A hinged lid on a trailer socket has to shut by itself. Please design the spring.

Take the hinge pin's axis as datum; the pin is 2.9 mm. The lid's hood leaves 14 mm between its ears, 6.5 mm above the axis and 3.7 mm behind it. The lid offers a heel plate behind the pin, its inner face 4.1 mm from the axis at its end, 5.6 mm below. Seen from the collar, the plate is cut away from 3.5 mm left of the middle to the left ear, so that a leg can pass to the body there. On the body, a collar stands in front of the pin, about 10 mm away, with its foot 10 mm below the axis.

A finger lifts the lid 53 mm from the pin. It should feel about 1 N there with the lid shut and never more than 5 N, up to the stop at 110°. The spring must not take a set, and it gets road salt. Make it for 100,000 sockets a year.

The room round the pin suits a torsion coil. I use 1.1 mm patented spring wire, coiled 7.9 mm outside, with 9.6 turns in about 12.7 mm of the 14 mm available.

Counting the give of the legs as part of ten turns, the rate is 206,000 × 1.1⁴ / (64 × 6.8 × 10), or 69 N·mm per radian. With 47° of wind when shut, the finger feels 1.1 N; at 110° it feels 3.6 N. The wire then sees about 1,450 MPa, some 65 % of its strength, so I add no more preload.

The coil is left-handed, so that opening winds it tighter. One straight leg, 13.5 mm long, leans on the collar. The other lies 6.6 mm along the heel and turns up at its end. The heel pushes the coil forward against the pin, so it clears the hood behind.

It is drawn as it sits with the lid open at 92°. Zinc flake protects it, and the coating's bake relieves the wire.

The part in CadQuery (millimetres):

```python
"""Lid spring. A left-hand coil along z from 0, with a leg at each end.

z is the coil's own axis, 1.4 mm off the hinge pin's; the body's leg is at z = 0.
"""

from math import asin, atan2, cos, degrees, hypot, radians, sin, tan
import cadquery as cq

DRAFT = 1.5
CORE_DRAFT = 2
COLLAR_Z = 45
WALL = 1.5
HINGE_Z = 40
POSE_ANGLE = 92
GROOVE_Z = 2.5
HOOD_GAP = 3.7
HEEL_L = 5.6
HOOD_H = 5.5
EYE_Z = HINGE_Z - (COLLAR_Z - GROOVE_Z)
PIN_D = 2.9
WIRE_D, COIL_R, COIL_PITCH, COILS = 1.1, 3.4, 1.2, 10
LID_LEG, BODY_LEG_ANGLE = 6.6, 31  # one leg lies on the heel, the other leans on the collar
TIP_R, TIP_ANGLE, TIP_L = 1.6, 85, 1  # the end of the lid's leg is turned up
BODY_LEG = 13.5


def lean(height, angle=DRAFT):
    """How far a drafted face runs in over a height."""
    return height * tan(radians(angle))


HEEL_IN = HOOD_GAP + lean(HOOD_H - WALL - EYE_Z + HEEL_L, CORE_DRAFT)
LID_LEG_SPLAY = degrees(atan2(HEEL_IN, HEEL_L) - asin((PIN_D / 2 + WIRE_D) / hypot(HEEL_IN, HEEL_L)))
COIL_ANGLE = 360 * COILS - 180 - BODY_LEG_ANGLE + POSE_ANGLE - LID_LEG_SPLAY
COIL_L = COIL_PITCH * COIL_ANGLE / 360

coil = cq.Wire.makeHelix(COIL_PITCH, COIL_L, COIL_R, lefthand=True).Edges()[0]
leg = cq.Edge.makeLine(cq.Vector(COIL_R, BODY_LEG, 0), coil.startPoint())

# x runs along the lid's leg, away from the coil
heel_plane = cq.Plane(
    origin=coil.endPoint().toTuple(),
    xDir=(-sin(radians(COIL_ANGLE)), -cos(radians(COIL_ANGLE)), 0),
    normal=(0, 0, 1),
)
heel = (
    cq.Workplane(heel_plane)
    .moveTo(0, 0)
    .lineTo(LID_LEG, 0)
    .tangentArcPoint(
        (TIP_R * sin(radians(TIP_ANGLE)), -TIP_R * (1 - cos(radians(TIP_ANGLE)))),
        relative=True,
    )
    .polarLine(TIP_L, -TIP_ANGLE)
    .wire()
)
path = cq.Wire.assembleEdges([leg, coil, *heel.val().Edges()])

spring = (
    cq.Workplane("XZ", origin=(COIL_R, BODY_LEG, 0))
    .circle(WIRE_D / 2)
    .sweep(path, isFrenet=True, transition="transformed")
)

result = spring
```
